We need the plate that closes the motor space in a robot joint and holds the shaft's rear bearing. Heights are from the housing's seat face, positive away from the motor; angles are from the cable way.

- Housing: 76 mm bore below the seat, 110 mm bore above it; three M3 threads at 49 mm radius, at 60°, 180° and 300°.
- Motor windings end at -4.5 mm.
- Bearing 25 x 37 x 7, from -4 to +3 mm; it must slide under a 36.4 x 29.2 mm wave washer, 1 mm high when fitted, pressing with 200 N.
- Brake, 68 mm across, seats at +5.5 mm: three M3 screws on a 59 mm circle, in line with the housing's threads.
- Board carrier, 90 mm bore, on the same level: three M3 screws at 49 mm radius, 8.8° past those threads.
- A 12.5 x 12 mm plug passes at 0°; three 2.4 mm motor leads rise at 120°, 36 mm from the axis.
- Board heat leaves through this plate.
- 900 a year.

Bearing, brake and carrier must share one axis, so this is a lathe part, in 6061-T6 because it also carries the board's heat to the housing. A 75.98 mm pilot centres it, and a 106 mm disc, 5.5 mm thick, seats on the housing.

The bearing bore is 37.02 mm, so the outer ring can slide. It is 8 mm deep: 7 for the bearing and 1 for the washer. A 1.5 mm lip with a 29.2 mm hole supports the washer over its whole width. The 200 N shears that lip at only 200 / (π x 37 x 1.5) = 1.1 MPa.

On top, one ring 1.5 mm high centres the brake inside and the carrier outside. The housing screws are countersunk, so the carrier can stand over them. A notch 20 mm wide starts at 41 mm radius and leaves 14 mm to the housing wall for the plug. A second, 16 mm wide, starts at 33.6 mm for the motor leads.

CAD program (build123d, mm):

```python
"""Large rear plate. The housing's seat face lies at z = 12.5, with the motor below it; the cable way lies along +x."""

import math
from types import SimpleNamespace
from build123d import *

FIT = 0.03
BOND = 0.1
CLOSE_FIT = 0.02
FREE = 0.2
LEAD_IN, EDGE = 0.5, 0.3
CLEAR = {3: 3.4, 4: 4.5, 5: 5.5, 6: 6.6, 8: 9}
SUNK_HEAD, SUNK_BY = 2.24, 0.25  # ISO 10642 head as a multiple of d; how far it lies under the face
RIM = 3
BAND_STRETCH, BAND_SQUEEZE = 0.022, 0.5  # a seal band's bore is so much under its seat; its end presses so far on the slide ring
END_ROOM = 1.5
PILLAR_ANGLES = (60, 180, 300)
UPPER_PILLAR = 12
REAR_PLATE, REAR_LIP, REAR_RING, PRELOAD_SPRING, NOTCH_CORNER = 5.5, 1.5, 1.5, 1, 3.5
LEG = 8
LEG_CORNER = 5
LEG_SCREW = 7.5
DECK_GAP = 3
BEARING_LIP = 1.5
LOCK_RING = 4.5
SHAFT_NUT = 3
LOCK_RELIEF = 1.5
HUB_LENGTH = 5
RING_HUB = 8
MAGNET = 1
READ_CHIP = 0.9
AIR_GAP = 0.4
READ_GAP = READ_CHIP + AIR_GAP
BOARD = 1.6
WIRE_PLATE = 1.5
RUBBER_LIP = 1.5
NECK = (9, 3.5)
LEAD_ANGLE = 120


def joint_sizes(**given):
    """A module lies along z, its cap up and its output down; its side port leaves along +x at z = 0. Adds the heights of the stack."""
    s = SimpleNamespace(**given)
    s.rebate = s.port - 2 * s.band
    s.band_bore, s.band_end = round(s.rebate * (1 - BAND_STRETCH), 1), s.gap - s.slide_ring + BAND_SQUEEZE
    s.reach = s.port_face + s.gap + s.nose  # from this axis to the middle of the module on its port
    s.spigot = s.band_seat - 0.5
    s.gear_back = s.gear_length - s.nose
    s.seat = s.gear_back + s.front_plate
    s.ring_top = s.seat + s.ring
    s.seal_start = s.seat - 0.5
    s.front_shoulder = s.seal_start - BEARING_LIP
    s.front_bearing = s.front_shoulder - s.bearing[2]
    s.boss_end, s.lock_thread = s.front_bearing - LOCK_RING, s.bearing[1] + 2
    s.lock_thread_end = s.front_bearing + 0.5 - LOCK_RELIEF
    s.cam_start = s.pilot + END_ROOM - s.nose
    s.cam_end, s.nut_start = s.cam_start + s.cam, s.cam_start - 0.5
    s.hub_start, s.nut = s.nut_start + SHAFT_NUT, s.cam_hub + 2
    s.nut_thread_end = s.hub_start + 0.5
    s.pocket = s.pilot - s.nose - s.inner_seal[2]
    s.shaft_start = s.pocket + 0.5
    s.stator_start = s.stator_top - s.stator[2]
    s.rotor_start = s.stator_top - (s.stator[2] + s.rotor[1]) / 2
    s.plate_start, s.plate_top = s.stator_top + 0.5, s.deck + REAR_PLATE
    s.rear_bearing = s.plate_top - REAR_LIP - PRELOAD_SPRING - s.bearing[2]
    s.brake_top = s.plate_top + s.brake[1]
    s.encoder_start = s.brake_top + 0.5
    s.shaft_end = s.encoder_start + HUB_LENGTH
    s.tube_bearing_at = s.shaft_end + 0.5
    s.encoder_top = s.tube_bearing_at + s.tube_bearing[2] + FREE
    s.board = s.encoder_top + MAGNET + READ_GAP
    s.carrier_deck, s.output_ring_at = s.board - DECK_GAP, s.board + BOARD + READ_GAP
    s.wire_plate = s.board + BOARD + UPPER_PILLAR
    s.pillar_top = s.wire_plate + WIRE_PLATE + UPPER_PILLAR
    s.tube_top = s.output_ring_at + RING_HUB
    s.tube_seat, s.ring_seat = s.tube_bearing[0], s.tube_bearing[0] - 0.5
    s.upper_neck, s.lower_neck = s.wire_plate + WIRE_PLATE + RUBBER_LIP + NECK[1], -s.nose - s.floor - RUBBER_LIP - NECK[1]
    s.board_d = s.barrel - 2 * RIM - s.board_play
    s.carrier_bore = s.board_d - 2 * LEG
    s.carrier_disc = s.carrier_bore - 2 * LEG_CORNER + 1
    return s


LARGE = joint_sizes(
    name="Large", barrel=116, port=114, wall=4, blend=8, nose=66, port_face=74, cut=50, cap_top=88, cap_edge=8, cap_wall=2.5,
    pillar_circle=98, clock=30,
    band=1.5, band_seat=12, gap=4, slide_ring=1.5, socket=102, screw=4, radial_screws=10, radial_length=12,  # coupling
    gear=110, gear_length=34, gear_ring=22, race=85, roller=4, spline=63, flex_wall=0.7, cam=13, cam_hub=28, oldham=38, register=92,  # size 25 gear unit
    gear_circle=102, output_circle=77, gear_screws=12, output_screws=16, gear_screw_length=35, output_screw_length=16, gear_start=15,
    floor=7, cup=86, pilot=4.5, o_ring=(60, 1.5), output_seal=6, front_plate=5, front_boss=48, ring=12, sleeve=89, lug=9,
    stator=(80, 52, 34), stator_top=8, rotor=(51, 25), deck=12.5, plate_pilot=76, bearing=(25, 37, 7), seal=(28, 37, 4), inner_seal=(22, 28, 4),
    washer=(36.4, 29.2, 0.5), waves=4, washer_free=1.9, preload=200,
    shaft_bore=19, nut_thread=24, rotor_seat=28, hub_seat=24.5, flat=11.5, tube=(18, 14), tube_bearing=(17, 23, 4),
    brake=(68, 18), brake_circle=59, brake_screw_length=25, encoder_hub=33, encoder=(34.5, 20), pole=1.5, carrier_hole=44,
    board_play=4, plate_hub=42, carrier_screw_length=30, harness_notch=(20, 41), notch=(16, 42),
    bend=9, lead=2.4, lead_circle=72,
    plugs=dict(port=(30, 18), tube=(30, -18), port_power=(44, 41), tube_power=(44, -41), motor=(43, 145), brake=(44, 97)))  # radius and angle on the board


def polar(radius, angle):
    return radius * math.cos(math.radians(angle)), radius * math.sin(math.radians(angle))


def circle_of(diameter, count, start=0):
    return [polar(diameter / 2, start + 360 * k / count) for k in range(count)]


def on_top(points, z):
    """Places of holes and screws that go in downward at height z."""
    return [Pos(x, y, z) for x, y in points]


def chamfered(outline):
    """A lathe outline of (diameter, z) or (diameter, z, chamfer) corners as plain (diameter, z) points."""
    points = []
    for k, (d, z, *size) in enumerate(outline):
        for other in (outline[k - 1], outline[(k + 1) % len(outline)]) if size else ():
            share = size[0] / math.hypot((other[0] - d) / 2, other[1] - z)
            points.append((d + (other[0] - d) * share, z + (other[1] - z) * share))
        if not size:
            points.append((d, z))
    return points


def half_section(outline):
    """The sketch that revolves about z into a turned piece."""
    return Plane.XZ * Face(Wire.make_polygon([(d / 2, z) for d, z in chamfered(outline)]))


class Bore(BasePartObject):
    """A stepped hole, down from each location: (diameter, depth) for each step. The last one ends flat or in a drill's point."""

    def __init__(self, *steps, point=False, sunk=0):
        outline, level = [(0, 1), (steps[0][0], 1)], 0
        if sunk:
            outline, level = [(0, EDGE), (sunk + 2 * EDGE, EDGE)], (steps[0][0] - sunk) / 2
        for k, (d, depth) in enumerate(steps):
            outline += [(d, level), (d, -depth)] if k or sunk else [(d, -depth)]
            level = -depth
        outline.append((0, level - point * steps[-1][0] / 2 / math.tan(math.radians(59))))
        super().__init__(Solid.revolve(half_section(outline), 360, Axis.Z), mode=Mode.SUBTRACT)


def SunkHole(d, depth):
    return Bore((CLEAR[d], depth), sunk=SUNK_HEAD * d + 2 * SUNK_BY)


def pillar_points(s, clock=0):
    return [polar(s.pillar_circle / 2, clock + angle) for angle in PILLAR_ANGLES]


def beside_pillars(s, aside):
    return pillar_points(s, math.degrees(2 * aside / s.pillar_circle))


def rear_plate_outline(s):
    """The rear bearing slides in its seat under the wave washer, which takes the play out of both bearings.
    The ring on top centres the brake inside and the driver carrier outside."""
    lip, hole, seat = s.plate_top - REAR_LIP, s.washer[1], s.bearing[1] + CLOSE_FIT
    pilot, ring, ring_top, brake = s.plate_pilot - CLOSE_FIT, s.carrier_bore - FIT, s.plate_top + REAR_RING, s.brake[0] + BOND
    return [(pilot, s.plate_start, LEAD_IN), (pilot, s.deck), (s.board_d, s.deck, EDGE), (s.board_d, s.plate_top, EDGE), (ring, s.plate_top), (ring, ring_top, EDGE),
            (brake, ring_top, EDGE), (brake, s.plate_top), (hole, s.plate_top, EDGE), (hole, lip), (seat, lip), (seat, s.plate_start, EDGE)]


def plate_notches(s):
    """Angle, width and inner radius of the ways for the harness and for the motor's leads."""
    return [(0, *s.harness_notch), (LEAD_ANGLE, s.notch[0], s.lead_circle / 2 - s.lead)]


def notch_sketch(notches, corner=NOTCH_CORNER):
    with BuildSketch() as sketch:
        for angle, width, radius in notches:
            with Locations(Rot(0, 0, angle) * Pos(radius, 0)):
                RectangleRounded(60, width, corner, align=(Align.MIN, Align.CENTER))
    return sketch.sketch


def brake_points(s):
    return circle_of(s.brake_circle, 3, PILLAR_ANGLES[0])


s = LARGE

with BuildPart() as part:
    revolve(half_section(rear_plate_outline(s)), Axis.Z)
    extrude(notch_sketch(plate_notches(s)), s.brake_top, mode=Mode.SUBTRACT)
    with Locations(*on_top(pillar_points(s), s.plate_top)):
        SunkHole(3, REAR_PLATE + 1)
    with Locations(*on_top(brake_points(s) + beside_pillars(s, LEG_SCREW), s.plate_top)):
        Hole(3 / 2)

result = part.part
```
